- One quarter of the upper wall of a sixteen-sided skirt that turns at 3 rpm and pushes feed in a barn.
- Datum: the skirt's axis, and the top of a flat inward flange that carries the wall.
- The outer faces must stand flush with the wall below the flange, 524 mm from the axis.
- Flange rivets: 20 mm inside the outer face, two per side of the skirt, 120 mm apart.
- Inside, spring washers reach out to 480 mm from the axis.
- Outside, a cover's rim hangs down to 133.5 mm above the datum. Its inner face is at least 553 mm from the axis, and it can shift 19 mm.
- The skirt rises up to 35 mm. The wall must stay tucked behind the rim, with no rivet head catching on it.
- Silage acid, hosing and a cow's shove.
- 1,200 a year.

Sixteen flat sides suit a press brake, so each quarter is one blank of 1.9 mm 304, cut by laser and folded into four facets 208 mm wide. Stainless takes the silage acid without paint that feed would rub off.

Each facet has its own lip, folded inward onto the flange. A lip 32 mm deep leaves 12 mm of metal beyond the rivets and still clears the spring washers by 12. The lips stop short of each other at the corners, so the facets can be folded.

One end carries a tab, set in by one sheet thickness, that tucks 30 mm behind the next quarter. Two rivets close the seam, 20 mm from its edge.

The wall is 154.5 mm high and so reaches 21 mm behind the rim. The upper seam rivet sits 90.5 mm up. Raised by 35 mm, its head still stays below the rim at 133.5.

CAD program (CadQuery, mm):

```python
"""Upper segment, drawn upright about the skirt's axis. The flange's top, which is the brief's datum, lies at z = 370.52."""

import math
import cadquery as cq

SKIN_T, SKIN_R = 1.9, 2  # 14 gauge stainless and its inside bend radius
RIVET_HOLE = 5
FACETS, SEGMENTS = 16, 4
FACET = 360 / FACETS
SKIRT_APOTHEM = 524
JOINT_Z = 369  # where the tiers meet
SKIRT_TOP = 525
SKIRT_LAP, SKIRT_LIP = 30, 32
SEAM_RIVET_IN = 20
UPPER_RIVET_Z = (393, 461)
LIP_RIVET_IN, LIP_RIVET_PITCH = 20, 120
FLANGE_T = 3.04
FLANGE_Z = JOINT_Z - FLANGE_T / 2

BEND_R = SKIN_R + SKIN_T  # outside bend radius


def facet_point(k, across, inside=0):
    """A point on facet k in plan, counted anticlockwise from the one that faces +x."""
    a, x = math.radians(k * FACET), SKIRT_APOTHEM - inside
    return (x * math.cos(a) - across * math.sin(a), x * math.sin(a) + across * math.cos(a))


def half_facet(inside=0):
    return (SKIRT_APOTHEM - inside) * math.tan(math.radians(FACET / 2))


def to_facet(part, k):
    """Turns a part from the facet that faces +x to facet k."""
    return part.rotate((0, 0, 0), (0, 0, 1), k * FACET)


def skirt_wall(count, bottom, top, tab_bottom):
    """The facets and the tab that tucks behind the next segment, bent from one strip."""
    turn = math.radians(FACET)
    bend = half_facet(BEND_R)
    facet_axis = SKIRT_APOTHEM - BEND_R
    tab_axis = facet_axis - SKIN_T
    last_end = (tab_axis - facet_axis * math.cos(turn)) / math.sin(turn)
    tab_start = (tab_axis * math.cos(turn) - facet_axis) / math.sin(turn)

    # flat lengths between the bends: facet, start, end, depth of the outer face
    flats = [[k, -bend, bend, 0] for k in range(count)]
    flats[0][1] = -half_facet()
    flats[-1][2] = last_end
    flats.append([count, tab_start, SKIRT_LAP - half_facet(), SKIN_T])

    k, start, end, inside = flats[0]
    strip = (
        cq.Workplane("XY", origin=(0, 0, bottom))
        .moveTo(*facet_point(k, start, inside))
        .lineTo(*facet_point(k, end, inside))
    )
    for k, start, end, inside in flats[1:]:
        strip = strip.tangentArcPoint(facet_point(k, start, inside), relative=False).lineTo(
            *facet_point(k, end, inside)
        )
    k, start, end, inside = flats[-1]
    strip = strip.lineTo(*facet_point(k, end, inside + SKIN_T)).lineTo(*facet_point(k, start, inside + SKIN_T))
    for k, start, end, inside in reversed(flats[:-1]):
        strip = strip.tangentArcPoint(facet_point(k, end, inside + SKIN_T), relative=False).lineTo(
            *facet_point(k, start, inside + SKIN_T)
        )
    wall = strip.close().extrude(top - bottom)

    # the tab and its bend stop short of the lips
    notch = cq.Workplane("XY").box(50, 50, 10, centered=False).translate(
        (SKIRT_APOTHEM - 45, last_end, tab_bottom - 10)
    )
    return wall.cut(to_facet(notch, count - 1))


def skirt_lip(joint_z, trim=0):
    """A lip with its bend and rivet holes, on the facet that faces +x."""
    outer, inner = half_facet() - 2.5, half_facet(SKIRT_LIP) - 6
    slope = (outer - inner) / SKIRT_LIP
    root = outer - slope * BEND_R
    back = trim * math.hypot(1, slope)
    x0, x1 = SKIRT_APOTHEM - BEND_R, SKIRT_APOTHEM - SKIRT_LIP

    flat = (
        cq.Workplane("XY", origin=(0, 0, joint_z))
        .polyline([(x0, -root), (x0, root - back), (x1, inner - back), (x1, -inner)])
        .close()
        .pushPoints([(SKIRT_APOTHEM - LIP_RIVET_IN, s * LIP_RIVET_PITCH / 2) for s in (-1, 1)])
        .circle(RIVET_HOLE / 2)
        .extrude(SKIN_T)
    )
    bend = (
        cq.Workplane("XY", origin=(x0, 0, joint_z + BEND_R))
        .moveTo(SKIN_R + SKIN_T / 2, -back / 2)
        .rect(SKIN_T, 2 * root - back)
        .revolve(90, (0, 0, 0), (0, 1, 0))
    )
    return flat.union(bend)


def skirt_segment(free_z, joint_z, rivet_z):
    """Four facets, each with a lip toward the tier joint, and a tab that tucks behind the next segment."""
    count = FACETS // SEGMENTS
    body = skirt_wall(count, joint_z + BEND_R, free_z, joint_z + 6)
    for k in range(count):
        body = body.union(to_facet(skirt_lip(joint_z, trim=5 if k == count - 1 else 0), k))

    seam_rivets = (
        cq.Workplane("YZ", origin=(SKIRT_APOTHEM, 0, 0))
        .pushPoints([(SEAM_RIVET_IN - half_facet(), z) for z in rivet_z])
        .circle(RIVET_HOLE / 2)
        .extrude(8, both=True)
    )
    return body.cut(seam_rivets).cut(to_facet(seam_rivets, count))


result = skirt_segment(SKIRT_TOP, FLANGE_Z + FLANGE_T, UPPER_RIVET_Z)
```
